One bolt holds a wafer dryer's rotor to its motor hub. It lives inside the rotor's hollow stem and is worked from the cassette's side. Datum: the stem's open end, z pointing to the hub.

- Stem bore: 12 mm to z = 23.5, then a shoulder and an 8.2 mm bore. A plastic tip with an 8.5 mm bore ends at z = 53.5.
- Hub thread: 5/16-24 UNF in stainless steel, starting at z = 53.7. At least one diameter of full thread is needed, and there is room to z = 70.
- Tightened to 10 N m with a 5 mm hex key, repeatedly, without seizing.
- It keeps rinse water from passing, using an O-ring of 8.5 mm bore and 2 mm cord, and stays in the stem when unscrewed.
- The stem's shoulder should bear no more than 150 MPa.
- Deionized water, 60 °C. 200 a year.

A stainless bolt in a stainless thread tends to seize. I choose 17-4PH, turned and then aged, so that it is much harder than its mate.

At 10 N m it pulls about 6.5 kN. The head is 11.85 mm, a close fit in the bore, with only a 0.2 mm chamfer on its bearing edge. That leaves 50 mm² on the shoulder, or 130 MPa. The thread's 37 mm² carries about 175 MPa, which is easy for this steel.

The 40 mm shank ends at z = 63.5. Past its 0.8 mm lead, 9 mm of full thread engages: 1.1 diameters.

The head is 11.5 mm long to hold both socket and seal. The socket is 4 mm deep, with a drilled relief for chips whose point ends at 6.5 mm, just before the groove begins. The groove is 8.8 mm in diameter and 2.7 wide, which squeezes the O-ring by 20%. The same squeeze keeps the loose bolt in the stem.

CAD program (OpenSCAD, mm):

```openscad
// Centre bolt. The socket's end at z = 0.

$fn = 96;

edge = 0.5;  // chamfer of round edges
head_d = 11.85;
head_l = 11.5;
shank_d = 7.94;
shank_l = 40;
head_edge = 0.2;  // leaves 50 mm2 to bear in the stem
thread_lead = 0.8;
key_af = 5;
key_depth = 4;
key_drill = 5;
key_drill_depth = 5;
groove_d = 8.8;  // 20% squeeze
groove_w = 2.7;
groove_z = 8;
bolt_l = head_l + shank_l;
point = 0.3;  // height of a drill's point, in diameters
eps = 0.01;

// The turned bolt, with its groove and chamfers.
module blank() {
    rotate_extrude()
        polygon([
            [0, 0],
            [head_d / 2 - edge, 0],
            [head_d / 2, edge],
            [head_d / 2, groove_z - groove_w / 2],
            [groove_d / 2, groove_z - groove_w / 2],
            [groove_d / 2, groove_z + groove_w / 2],
            [head_d / 2, groove_z + groove_w / 2],
            [head_d / 2, head_l - head_edge],
            [head_d / 2 - head_edge, head_l],
            [shank_d / 2, head_l],
            [shank_d / 2, bolt_l - thread_lead],
            [shank_d / 2 - thread_lead, bolt_l],
            [0, bolt_l]
        ]);
}

// A drilled hole, up from z = 0, with the cone that the drill leaves.
module drill(d, depth) {
    rotate_extrude()
        polygon([
            [0, -eps],
            [d / 2, -eps],
            [d / 2, depth],
            [0, depth + point * d]
        ]);
}

difference() {
    blank();
    translate([0, 0, -eps])
        cylinder(r = key_af / 2 / cos(30), h = key_depth + eps, $fn = 6);
    // half a facet round, so that no corner touches the key's flats
    rotate([0, 0, 180 / $fn])
        drill(key_drill, key_drill_depth);
}
```
